A lift-off tray of sample boats rests on several of these supports above a drip pan. Other parts locate the tray sideways.

- Datum: the drip pan's top face.
- Tray: the underside of its top must lie 71.5 mm up. With its boats it weighs about 1 kg, shared by four supports.
- Boats hang through slots in the tray in rows 20 mm apart. The slots are 9.6 mm wide, and each support stands midway between two rows.
- Pan: 1 mm sheet with a 4.5 mm hole. Under it stands a pillar with an M4 thread, 10 mm deep. The support must also clamp the pan to this pillar.
- The tray is set down by hand, not always squarely.
- Spilled fuel and cleaning solvent.
- Quantity: 600 a year.

The rows of boats set the diameter. Between two slots there are 20 - 9.6 = 10.4 mm, so an 8 mm post leaves 1.2 mm on each side.

Its load is about 2.5 N, next to nothing; what counts is equal height, so that the tray doesn't rock. Turning gives that from bright bar, with shoulder and top faced to 71.5 mm. Stainless 303 machines freely and needs no coat against spills.

An M4 stud is cut in one with the post. It is 7 mm long: 1 mm passes the pan and 6 mm enter the pillar, clear of the thread's end. A 3 mm neck under the shoulder lets the thread run out and the shoulder clamp the sheet flat. The top has a 1.5 mm chamfer, over which a crooked tray slides.

An M4 stud with this neck wants about 0.8 N m. Fingers that pinch a smooth 8 mm post with 50 N, at a friction of 0.3, give only 50 x 0.3 x 8 = 120 N mm, or 0.12 N m, and knocks from the tray might work it loose. So the post has two milled spanner flats, 7 mm across and 6 mm long, starting 30 mm above the shoulder. Lower down the spanner would hit one of the cones that locate the tray, which is 24.5 mm high and stands less than 2 mm from a post.

CAD program (CadQuery, mm):

```python
"""Tray post. Screws the pan to its standoff, and carries the tray."""

import cadquery as cq

SHEET, THIN = 1.5, 1.0  # sheet thicknesses; the pan and the tray are of THIN
FOOT_H = 15
FLOOR = FOOT_H + SHEET
BASE_T = 8
BASE_TOP = FLOOR + BASE_T
PAN_LIFT = 75
PAN_TOP = BASE_TOP + PAN_LIFT + THIN
TRAY_Z = (107, 173)
POST_D = 8
RELIEF = 1.5
FLATS_ACROSS, FLATS_Z = 7, (30, 36)  # for a spanner, which passes over the tray's cones
POST_STUD_LENGTH = 7


def post_ends():
    """The M4 stud and the chamfered top, each from its end inward."""
    top, r = TRAY_Z[1] - THIN - PAN_TOP, POST_D / 2
    return [(1.5, -POST_STUD_LENGTH), (2, 0.5 - POST_STUD_LENGTH), (2, 0), (r, 0)], [(r - 1.5, top), (r, top - 1.5)]


stud, tip = post_ends()
post = (
    cq.Workplane("XZ")
    .polyline([(0, stud[0][1]), *stud[:2], (2, -RELIEF), (1.5, -RELIEF), (1.5, 0), stud[-1], *tip[::-1], (0, tip[0][1])])
    .close()
    .revolve(360, (0, 0), (0, 1))
)
flats = (
    cq.Workplane("XY", origin=(0, 0, sum(FLATS_Z) / 2))
    .pushPoints([(0, side * (FLATS_ACROSS + POST_D) / 2) for side in (-1, 1)])
    .box(POST_D, POST_D, FLATS_Z[1] - FLATS_Z[0])
)

result = post.cut(flats)
```
